The rotor of a four-pole induction motor is a 210 mm stack of these sheets, with a conducting cage cast into it.
Requirements:
- Shaft: 75.08 mm in diameter, on which the finished stack is shrunk with 0.08 mm of interference.
- Stator: bore 161 mm with 36 slots; the gap is 0.5 mm all round.
- Cage: aluminium bars with at least 3,400 mm² of section in total, joined by end rings between radii 45 and 79.5 mm. Molten metal must not escape at the rim.
- Torque 118 N m continuous, 168 N m for a minute; speed up to 7,000 rpm.
- Field alternates at up to 233 Hz in the stator.
- 1.26 million sheets a year.

At 1.26 million a year the sheet is stamped in a progressive die, from 0.5 mm electrical steel that keeps eddy currents small. Stock is left on bore and rim, which are ground once the sheets are stacked.

The finished sheet is 160 mm across with a 75 mm bore. It has 28 slots, not 36, so only four rotor teeth can line up with stator teeth at once. Each slot runs from radius 54 to 79 mm and widens from 3.2 to 8 mm. That keeps the teeth between them nearly parallel, about 9 mm wide, and gives some 3,800 mm² of bars.

The slots are closed by a 1 mm bridge, which holds in the molten metal. At 7,000 rpm a bar and the bridge over it press outward with about 16 N per millimetre of length. Taken as a clamped strip 8 mm wide, the bridge bends at about 64 MPa, well within the steel's strength. Rounded slot corners ease the stress there.

The part in CadQuery (millimetres):

```python
"""Rotor lamination."""

import cadquery as cq

SHEET = 0.5
ROTOR_D = 160
BARS = 28  # straight, where such bars are often skewed by a slot
BAR_ROOT_R, BAR_TIP_R, BAR_ROOT, BAR_TIP = 54, 79, 3.2, 8  # with the rings, 620 W of loss when hot and 3.2% of slip
CORE_BORE = 75


bar = (
    cq.Workplane("XY")
    .polyline(
        [
            (BAR_ROOT_R, -BAR_ROOT / 2),
            (BAR_TIP_R, -BAR_TIP / 2),
            (BAR_TIP_R, BAR_TIP / 2),
            (BAR_ROOT_R, BAR_ROOT / 2),
        ]
    )
    .close()
    .extrude(SHEET)
    .edges("|Z and <X")
    .fillet(1.5)
    .edges("|Z and >X")
    .fillet(3)
)
bars = (
    cq.Workplane("XY")
    .polarArray(0, 0, 360, BARS)
    .eachpoint(lambda loc: bar.val().moved(loc))
)

sheet = (
    cq.Workplane("XY")
    .circle(ROTOR_D / 2)
    .circle(CORE_BORE / 2)
    .extrude(SHEET)
    .cut(bars)
)

result = sheet
```
